A holding brake's disc has to be coupled to a motor shaft so that it cannot turn but can float axially. The shaft offers a 29.98 mm seat, 21 mm long, between a 36 mm shoulder in front and a 1.5 mm circlip behind, with a key 8 x 7 x 18 mm that stands 3 mm out of the seat. The disc has a hexagonal socket, 40.1 mm across flats, which lies from 0.7 to 8.7 mm ahead of the seat's rear end; it is pushed on from behind through a round mouth of 47 mm. Torque is 20.7 N m, in either direction, and 3,000 hubs are needed a year.

The hub fills the seat, 21 mm long, so shoulder and circlip locate it without a screw. Its key carries 20.7 N m / 15 mm = 1,380 N on about 3 x 10 mm of straight flank, or 46 MPa. C45 bears that without hardening.

Six flats, 40 mm across, are milled over the rear 12 mm only. They pass the socket by 3.3 mm in front, so the disc can float without leaving them. A hexagon needs just six cuts here and one broach in the disc, where a spline would need its own cutter.

The bar is turned to 45.5 mm, which takes the tips off the hexagon's 46.2 mm corners and gives them 0.75 mm all round in the 47 mm mouth. The keyway is broached right through, 18.3 mm from the axis to its floor; that clears the key by 0.3 mm. It lies under a corner of the hexagon, which leaves about 2.1 mm of steel between keyway and flats. The hub is then blackened.

CAD program (build123d, mm):

```python
"""Brake hub."""

import math
from build123d import *

LEAD_IN, SMALL_CHAMFER = 0.5, 0.3
KEY_W = 8
HUB_D = 45.5
HUB_BORE = 30
HUB_L = 21
HUB_KEYWAY = 18.3
HUB_FLATS = 40
HUB_FLATS_L = 12


def half_section(*points, rounds=(), radius=1):
    """A sketch of (radius, z) points to revolve about z; rounds are the numbers of the points to round."""
    with BuildSketch() as section:
        with BuildLine():
            Polyline(*points, close=True)
        make_face()
        if rounds:
            fillet([v for v in section.vertices() if any(math.dist((v.X, v.Y), points[k]) < 1e-6 for k in rounds)], radius)
    return Plane.XZ * section.sketch


r, bore = HUB_D / 2, HUB_BORE / 2
with BuildPart() as hub:
    revolve(half_section((bore + SMALL_CHAMFER, 0), (r - LEAD_IN, 0), (r, LEAD_IN), (r, HUB_L - LEAD_IN), (r - LEAD_IN, HUB_L), (bore + LEAD_IN, HUB_L),
                         (bore, HUB_L - LEAD_IN), (bore, SMALL_CHAMFER)), Axis.Z)
    with BuildSketch():
        Circle(HUB_D)
        RegularPolygon(HUB_FLATS / 2, 6, major_radius=False, mode=Mode.SUBTRACT)
    extrude(amount=HUB_FLATS_L, mode=Mode.SUBTRACT)
    Box(HUB_KEYWAY, KEY_W, HUB_L, align=(Align.MIN, Align.CENTER, Align.MIN), mode=Mode.SUBTRACT)

result = hub.part
```
